A vacuum pad lifts flat, airtight circuit boards. This part seals on the board and is changed by hand when worn.

- Lift 130 g level at −60 kPa with a safety factor of four.
- Land on a clear patch of 7 × 24 mm; take up 0.4 mm of variation in height.
- It hangs on a metal holder. Datum: underside of the holder's flange, which is 14 mm long and 6.5 mm wide. Below it, on one centre and all with round ends: 12 × 5 mm down to 0.6 mm, 11 × 4 mm down to 2.1 mm, 12 × 5 mm down to 3.6 mm. A 2 mm air bore opens in the middle of the end.
- It must not turn on the holder or leak there.
- Flange to board: 10 mm at most.
- No silicone may touch the boards. The moulds do not fill walls under 0.75 mm.
- 5,000 a year.

The load asks for 0.13 × 9.81 × 4 = 5.1 N, or 85 mm² at −60 kPa. An oval of 5 × 20 mm inside the lip has 94.6 mm² and gives 5.7 N. With a 0.5 mm lip it covers 6 × 21 mm of the patch.

Nitrile of 50 Shore A, compression moulded, avoids silicone and stretches over the holder. The skirt is 0.75 mm thick, the least that fills, and leans in to a narrower waist so that it can spread as the lip meets the board. Only its last 0.3 mm tapers, to the 0.5 mm lip; that short edge needs a moulding test.

The pocket copies the holder's steps but is 0.15 mm a side smaller, so the rubber grips and seals without glue. Its oblong shape stops turning. The body is 6.6 mm wide, which leaves 0.95 mm of rubber beside the pocket as moulded.

Two 2 mm suction holes stand 7 mm apart. A channel 1.3 mm deep under the holder's end joins them to its central bore. Total height is 8.5 mm.

The model, in CadQuery:

```python
"""Cup 5020. The lip lies on z = 0, the underside of the holder's flange on z = 8.5."""

import math
import cadquery as cq

# Holder
head_length = 12  # length of the oblong head
cup = 20  # length of the rubber body that it carries

EDGE = 0.2
ROOT_H = 0.6  # of the holder's root, between flange and neck
NECK_H = 1.5
HEAD_H = 1.5
HEAD_W = 5
UNDERCUT = 0.5

# Cup
width = 5  # nominal, inside the lip
length = 20
height = 8.5
waist = 0.9  # how far the waist lies inside the lip, a side
waist_z = 1.7
shoulder_z = 2.7  # where the body reaches its full size
hole = 2  # suction holes
hole_x = (-3.5, 3.5)

CUP_W = 6.6
LIP = 0.5  # the outer lip is 1 longer and wider than the nominal size
LIP_EDGE = 0.3
SKIRT = 0.75
ROOF_BLEND = 0.4
BEAD = 0.15
BEAD_H = 0.4
WAIST_H = 0.7
CUP_BLEND = 0.6
STRETCH = 0.15  # of the rubber on neck and head, a side
CHANNEL_H = 1.3


def oval(z, length, width, inset=0):
    return cq.Workplane("XY", origin=(0, 0, z)).slot2D(length - 2 * inset, width - 2 * inset)


def slope(run, rise):
    return math.degrees(math.atan2(run, rise))


def cup_outside():
    lip, body = (length + 2 * LIP, width + 2 * LIP), (cup, CUP_W)
    flare_z, throat_z = waist_z - WAIST_H / 2, waist_z + WAIST_H / 2
    bead_z = height - BEAD_H
    # Lip, skirt and waist
    part = (
        oval(0, *lip).extrude(LIP_EDGE)
        .union(oval(LIP_EDGE, *lip).extrude(flare_z - LIP_EDGE, taper=skirt_lean()))
        .union(oval(flare_z, *lip, waist).extrude(WAIST_H))
    )
    # Shoulder and body
    shoulder = (
        oval(throat_z, *lip, waist)
        .workplane(offset=shoulder_z - throat_z)
        .slot2D(*body)
        .loft(ruled=True)
    )
    part = part.union(shoulder).union(oval(shoulder_z, *body).extrude(bead_z - shoulder_z))
    for z in (flare_z, throat_z, shoulder_z):
        level = cq.selectors.BoxSelector(
            (-length, -length, z - EDGE / 2),
            (length, length, z + EDGE / 2),
            boundingbox=True,
        )
        part = part.edges(level).fillet(CUP_BLEND)
    # Bead round the top edge
    return part.union(oval(bead_z, *body).extrude(BEAD_H, taper=-slope(BEAD, BEAD_H)))


def skirt_lean():
    return slope(waist, waist_z - WAIST_H / 2 - LIP_EDGE)


def skirt_width():
    """Of the leaning wall, measured level."""
    return SKIRT / math.cos(math.radians(skirt_lean()))


def cup_hollow():
    """The suction hollow runs up into the waist: the skirt round it bends, and the roof stays off the work at full vacuum."""
    inset = skirt_width() - LIP
    return (
        oval(0, length, width).extrude(LIP_EDGE, taper=slope(inset, LIP_EDGE))
        .union(oval(LIP_EDGE, length, width, inset).extrude(waist_z - LIP_EDGE, taper=skirt_lean()))
        .faces(">Z").edges().fillet(ROOF_BLEND)
    )


head, neck_z = (head_length, HEAD_W), height - ROOT_H - NECK_H
floor_z = neck_z - HEAD_H

part = cup_outside().cut(cup_hollow())
# Undercut pocket for the holder's head
part = (
    part.cut(oval(height, *head, STRETCH).extrude(-ROOT_H))
    .cut(oval(neck_z, *head, UNDERCUT + STRETCH).extrude(NECK_H))
    .cut(oval(floor_z, *head, STRETCH).extrude(HEAD_H))
)
# Suction holes, and the channel that leads two of them to the holder's bore
holes = (
    cq.Workplane("XY")
    .pushPoints([(x, 0) for x in hole_x])
    .circle(hole / 2)
    .extrude(floor_z)
)
channel = oval(floor_z, hole_x[1] - hole_x[0] + hole, hole).extrude(-CHANNEL_H)

result = part.cut(holes).cut(channel)
```
